A coloured trim edges the scoop in a pool robot's port side, where water jets forward when the robot backs. Datum: x forward, y outward, z up, in mm.

It sits in a bed 0.7 deep in the side cover's crowned face, which lies at y 201.9 at z 35, 200.6 at z 68 and 197.3 at z 90. The bed is a C, open forward, 0.15 larger all round than these corners (x, z): (163, 101), (17, 90), (35, 25), (159, 25), (159, 36.5), (44, 36.5), (31, 79.5), (163, 91).

The water's throat narrows from (170, 92), (19.5, 88.6), (37, 26.5), (170, 37) at y 204.5 to (170, 90.8), (31.5, 79), (44.5, 37), (170, 38) at y 192. The cover's own edge stands 2.6 outside it. The scoop's floor is 18.8 deep at x 14 and runs out near x 157.

Sun and chlorinated water; 50,000 a year.

The colour has to last in the sun, so the trim is ASA, coloured through and injection moulded. It pulls straight outward with 0.6° of draft.

The C is a band 1.75 mm thick that follows the cover's crown. It sinks 0.65 into the 0.7 bed, which leaves 0.05 for glue, and stands 1.1 proud.

A flat band would leave the cover's cut edge bare in the jet. I therefore turn the inner edge down into a skirt, 2.4 mm thick across the pull and about 1.9 square through its sloping wall at the aft end, that forms the throat's wall down to y 192. It keeps 0.2 mm from the cover's edge and 0.1 from the scoop's floor, so the part seats on its bed and not on the skirt. The skirt also locates the trim while the glue sets.

CAD program (CadQuery, mm):

```python
"""Port accent."""

import math
import cadquery as cq

LEAST_DRAFT = 0.6
COVER_PROFILE = [(202.2, 8), (201.9, 35), (200.6, 68), (197.3, 90), (191.8, 105.5), (185, 120)]
ACCENT = [(163, 101, 4), (17, 90, 9), (35, 25, 7), (159, 25, 4), (159, 36.5, 4), (44, 36.5, 3), (31, 79.5, 4), (163, 91, 4)]
FUNNEL = {204.5: [(170, 92), (19.5, 88.6, 7), (37, 26.5, 5), (170, 37)],
          192: [(170, 90.8), (31.5, 79, 4), (44.5, 37, 3), (170, 38)],
          176: [(170, 90.2), (32.1, 78.4, 3.5), (45.1, 37.6, 2.5), (170, 38.6)]}
RAMP = {14: 18.8, 180: -3}  # depth of the scoop's floor along x


def rise(length, degrees):
    return abs(length) * math.tan(math.radians(degrees))


def outline(corners, level):
    """A closed wire through the corners, rounded where they have a radius."""
    at = [cq.Vector(*c[:2]) for c in corners]
    path = cq.Workplane("XZ", origin=(0, level, 0))
    for k, here in enumerate(at):
        radius = corners[k][2] if len(corners[k]) > 2 else 0
        back, on = (at[k - 1] - here).normalized(), (at[(k + 1) % len(at)] - here).normalized()
        half = math.acos(back.dot(on)) / 2
        leg = radius / math.tan(half)
        start = here + back * leg
        path = path.lineTo(start.x, start.y) if k else path.moveTo(start.x, start.y)
        if radius:
            middle = here + (back + on).normalized() * (radius / math.sin(half) - radius)
            end = here + on * leg
            path = path.threePointArc((middle.x, middle.y), (end.x, end.y))
    return path.close()


def inset(corners, by):
    """The same outline, moved inward."""
    at = [cq.Vector(*c[:2]) for c in corners]
    way = math.copysign(1, sum(a.cross(b).z for a, b in zip(at, at[1:] + at[:1])))
    moved = []
    for k, here in enumerate(at):
        before, after = (here - at[k - 1]).normalized(), (at[(k + 1) % len(at)] - here).normalized()
        new = here + cq.Vector(-before.y - after.y, before.x + after.x) * (way * by / (1 + before.dot(after)))
        radius = max(corners[k][2] - by * math.copysign(1, before.cross(after).z * way), 0.4) if len(corners[k]) > 2 else 0
        moved.append((new.x, new.y, radius) if radius else (new.x, new.y))
    return moved


def ruled(sections):
    return cq.Workplane(obj=cq.Solid.makeLoft([s.val() for s in sections], True))


def drafted(corners, start, end, draft):
    """The outline at start, carried to end; it narrows by the draft on its way."""
    return ruled([outline(corners, start), outline(inset(corners, rise(end - start, draft)), end)])


def crown(x, depth):
    """The cover's crowned section, sunk by that depth, with all that lies behind it."""
    face = [(y - depth, z) for y, z in COVER_PROFILE]
    return (
        cq.Workplane("YZ", origin=(x, 0, 0))
        .spline(face)
        .lineTo(150, face[-1][1])
        .lineTo(150, face[0][1])
        .close()
    )


def flank(wall=0):
    return crown(-220, wall).extrude(440)


def ramp(wall=0):
    """All that lies behind the scoop's floor."""
    return ruled([crown(x, depth + wall) for x, depth in RAMP.items()])


def funnel(wider=0):
    return ruled([outline(inset(corners, -wider), y) for y, corners in FUNNEL.items()])


def make_port_accent():
    """The C-shaped funnel round the forward outlet."""
    return (
        drafted(ACCENT, sorted(FUNNEL)[1], 206, LEAST_DRAFT)
        .intersect(flank(-1.1))
        .cut(funnel())
        .cut(flank(0.65).cut(funnel(2.4)))
        .cut(ramp(-0.1).intersect(flank(0.65)))
    )


result = make_port_accent()
```
